The tool drive of a robot wrist is a small motor behind a reducer. One piece must hold the motor, centre the reducer on it and centre both in the wrist's casting. Distances run along the tool axis from the casting's front face, forward positive.

- Casting: bore 54 H7; eight M3 threads on a 68 mm circle; front 76 mm across.
- Motor: flange face at −3, pilot 30 mm across, four M3 holes on a 46 mm circle, screwed from behind.
- Reducer: case 60 mm across, with its back at 3; its flange seats at 6 and has eight holes on 68 mm.
- The motor's shaft reaches into the reducer.
- Peak loads: 34 N m of twist, 56 N m of bending.
- 600 a year.

Three fits must share an axis: 54 mm in the casting, 60 mm for the reducer and 30 mm for the motor. A turned disc of 6061-T6 gives them in 9 mm of length and adds little weight at the arm's end.

A 53.97 mm spigot enters the casting by 3 mm. Ahead of it is a 76 mm flange, flush with the casting. Its front is recessed for the reducer's case, with 0.3 mm left behind the case so that the reducer bears on its flange and not on its back.

Between recess and motor stands a floor of 5.7 mm, tapped M3 for the motor's four screws. The motor is thus joined to the adapter on the bench, and both go in from the front.

The eight reducer screws pass through plain holes into the casting and clamp the adapter between. At 3 kN each they hold 8 × 3 × 0.15 × 34 mm = 122 N m, against 34. Black anodising protects the surface, with the fits masked.

The part in CadQuery (millimetres):

```python
"""J6 motor adapter. Z is the tool axis, forward positive; the casting's front face lies at z = 54."""

import cadquery as cq

WRIST_NOSE = 54
WRIST_NOSE_D = 76
REDUCER_6 = dict(flange=(18, 26), bolts=(68, 8, 3, 22.5), body=60, length=29)
J6_FACE = 86
MOTOR_6 = dict(pilot=30, bolts=(46, 4, 3, 45))
J6_MOTOR_FACE = 51

FIT = 0.03
LEAD = 0.5  # lead-in chamfer
CLEARANCE = {3: 3.4, 4: 4.5, 5: 5.5, 6: 6.6, 8: 9, 10: 11}

J6_SEAT, J6_BACK = J6_FACE - REDUCER_6["flange"][1], J6_FACE - REDUCER_6["length"] - 0.3

# flange on the wrist nose, with the spigot behind it
piece = (
    cq.Workplane("XY", origin=(0, 0, WRIST_NOSE))
    .circle(WRIST_NOSE_D / 2)
    .extrude(J6_SEAT - WRIST_NOSE)
    .union(
        cq.Workplane("XY", origin=(0, 0, J6_MOTOR_FACE))
        .circle((54 - FIT) / 2)
        .extrude(WRIST_NOSE - J6_MOTOR_FACE)
    )
)

# reducer recess and motor pilot bore
piece = (
    piece.faces(">Z").workplane(origin=(0, 0, 0))
    .cboreHole(MOTOR_6["pilot"], REDUCER_6["body"], J6_SEAT - J6_BACK)
)
piece = piece.faces("<Z").edges().chamfer(LEAD)
piece = piece.faces(">Z").edges(cq.selectors.RadiusNthSelector(0)).chamfer(LEAD)

# case screws
d, count, size, first = REDUCER_6["bolts"]
piece = (
    piece.faces(">Z").workplane(origin=(0, 0, 0))
    .polarArray(d / 2, first, 360, count)
    .hole(CLEARANCE[size])
)

# motor screws
d, count, size, first = MOTOR_6["bolts"]
piece = (
    piece.faces("<Z").workplane(origin=(0, 0, 0))
    .polarArray(d / 2, first, 360, count)
    .hole(size)
)

result = piece
```
